The sheet cover of a lifting link is held at two points along its back, and its far end needs a third. Your part gives it one, between the two cheeks that end the link.

Measured down from the inside of the cover's roof: the cheeks' inner faces are 78 mm apart, and each has a countersunk hole for an M4 screw, 7 mm down, the two facing each other. The cover has one M4 hole, midway between the cheeks and directly above that line. An air line and a cable slope down close underneath, so keep it shallow.

Allow for someone leaning on the cover with 200 N. It sits indoors, under the cover. 120 a year.

A straight bar across the gap is enough: 12 mm square 6061, sawn to 78 mm and drilled and tapped in a jig. Nothing needs milling, as the bar's own faces meet the roof.

An M4 thread in each end, 10 mm deep, takes the cheeks' screws, and one right through the middle takes the cover's. The end threads sit 1 mm below the bar's centre. That puts them at the required 7 mm while the top touches the roof.

With 200 N at mid-span and the ends taken as free, the moment is 200 × 78 / 4 = 3,900 N mm. The section through the middle hole has a modulus of 8 × 12² / 6 = 192 mm³, so the stress is 20 MPa. A thinner bar would carry that too, but 12 mm leaves 3 mm of metal under the end threads.

The part in build123d (millimetres):

```python
"""Cover bridge."""

from collections import namedtuple
from math import hypot, radians, tan
from types import SimpleNamespace as Sizes
from build123d import *

LOWER_ANGLE = 41
UPPER_ANGLE = -4.5
PITCH = {3: 0.5, 4: 0.7, 5: 0.8, 6: 1, 8: 1.25, 10: 1.5, 12: 1.75}
SHEET = 1.5
BASE = Sizes(name="Base", d=70, D=100, B=13, outside=150, below=17, lip=20, bore=38, pilot=46, flange=116, flange_t=22,
             nut=(2, 83, 92, 12), stop_r=51, stop_at=180, pin=(10, 16, 7), swing=340, middle=-90, bolt=8, circle=130, clock=0, ring="RB7013", km="KM14")
ELBOW = Sizes(name="Elbow", d=50, D=80, B=13, outside=120, below=16, lip=16, bore=30, pilot=38, flange=116, flange_t=15,
              nut=(1.5, 61, 70, 11), stop_r=48, stop_at=90, pin=(10, 20, 5), swing=300, middle=-90, bolt=10, circle=100, clock=45, ring="RB5013", km="KM10")
WRIST = Sizes(name="Head", d=40, D=65, B=10, outside=90, below=13, lip=15, bore=26, pilot=34, flange=76, flange_t=12,
              nut=(1.5, 50, 58, 9), stop_r=31, stop_at=90, pin=(8, 18, 5), swing=200, middle=0, bolt=6, circle=78, clock=45, ring="RB4010", km="KM8")
for swivel in (BASE, ELBOW, WRIST):
    swivel.height = swivel.below + swivel.B + swivel.lip
    swivel.neck = swivel.d + 8
    swivel.top = swivel.height + 1 + swivel.flange_t
    swivel.seal_z = swivel.height - swivel.lip / 2
BASE.journal, BASE.buffer_r, ELBOW.journal, ELBOW.buffer_r = 86, 95, 76, 82
RING_T = 8
BUFFER_BLOCK = (34, 22, 20)
LOWER = Sizes(name="Lower", swivel=BASE, bore=100, half=57, ties=89, tie=10, spigot=8, notch=(36, 7), top=27, skirt=-71, floor=-119, corner=10,
              pivot=156, root=0, tip=110, crown=48, boss=24, needle=20, top_bolt=10, top_bolts=(-25, 55),
              tongue=74, dowel=(12, 24, 27), tongue_screws=(-10, 10), roof_end=72, floor_ends=(102, 62), angle=LOWER_ANGLE, low=-13, high=56)
UPPER = Sizes(name="Upper", swivel=ELBOW, bore=80, half=47, ties=72, tie=8, spigot=12, notch=(31, -3), top=11, skirt=-100, floor=-100, corner=3.5,
              pivot=123, root=45, tip=15, crown=48, boss=18, needle=12, top_bolt=6, top_bolts=(-28, 58),
              tongue=58, dowel=(10, 20, 19), tongue_screws=(0,), roof_end=64, floor_ends=(72, 82), angle=UPPER_ANGLE, low=-10, high=52)
PLATE, WASHER, PLAY = 8, 1, 0.1
FORK_BRIDGE, FORK_ENDS = 18, (-35, 65)
for module in (LOWER, UPPER):
    module.cheek = module.half - PLATE  # inner face of the cheeks
    module.shoulder = (FORK_ENDS[1], module.crown - FORK_BRIDGE - 4)
    module.fork = module.cheek - WASHER - PLAY  # outer face of the forks
    module.bar = module.half + 1  # inner face of the parallel bars
    module.channel = module.bar + PLATE + 1  # inner face of the channel
    module.cover = module.channel + SHEET + 0.5  # inner face of the cover
BRIDGE_W = 12
BRIDGE_H = 12
Y = Vector(0, 1, 0)
Z = Vector(0, 0, 1)
SIDES = (1, -1)
Bore = namedtuple("Bore", "kind at along d depth through sink step pitch")


def chamfered(profile):
    """The corners of a turned profile of (radius, z) and (radius, z, chamfer)."""
    out = []
    for before, p, after in zip(profile[-1:] + profile, profile, profile[1:] + profile[:1]):
        for q in (before, after) if len(p) == 3 else ():
            share = p[2] / hypot(q[0] - p[0], q[1] - p[1])
            out.append((p[0] + (q[0] - p[0]) * share, p[1] + (q[1] - p[1]) * share))
        out += [p] * (len(p) == 2)
    return out


def half_section(profile):
    return Face(Wire.make_polygon([(r, 0, z) for r, z in chamfered(profile)]))


def tapped(at, along, m, depth, through=False, sink=0, pitch=0):
    return Bore("tap", Vector(at), Vector(along), m, depth, through, sink, None, pitch or PITCH[m])


def core(hole):
    """Diameter and full depth of the drill that opens a hole."""
    if hole.kind == "tap":
        return round((hole.d - hole.pitch) * 20) / 20, hole.depth + round(2.5 * hole.pitch + 0.4)
    return (round(hole.d) - 0.25, hole.depth + 0.5) if hole.kind == "ream" else (hole.d, hole.depth)


def make_holes(holes):
    """Cuts the holes into the piece that is being built."""
    cutters = []
    for h in holes:
        r, (d, depth) = h.d / 2, core(h)
        mouth = [(h.sink / 2, 0), (r, (h.sink - h.d) / 2)] if h.sink else [(r, 0)]
        if h.step:
            mouth = [(h.step[0] / 2, 0), (h.step[0] / 2, h.step[1]), (r, h.step[1])]
        pilot = [(d / 2, h.depth), (d / 2, depth)] * (h.kind != "drill")
        end = [(0, h.depth)] if h.through else [*pilot, (0, depth + d / 2 / tan(radians(59)))]
        cutter = Solid.revolve(half_section([(0, 0), *mouth, (r, h.depth), *end]), 360, Axis.Z)
        cutters.append(Plane(h.at, z_dir=h.along) * cutter)
    add(cutters, mode=Mode.SUBTRACT)


BASE.buffer_z = BASE.height + WASHER + RING_T + BUFFER_BLOCK[2] / 2
ELBOW.buffer_z = ELBOW.height - RING_T - BUFFER_BLOCK[2] / 2
BRIDGE_HOLES = [tapped((0, 0, BRIDGE_H / 2), -Z, 4, BRIDGE_H, True), *(tapped((0, side * UPPER.cheek, -1), -Y * side, 4, 10) for side in SIDES)]

with BuildPart() as bridge:
    Box(BRIDGE_W, 2 * UPPER.cheek, BRIDGE_H)
    make_holes(BRIDGE_HOLES)

result = bridge.part
```
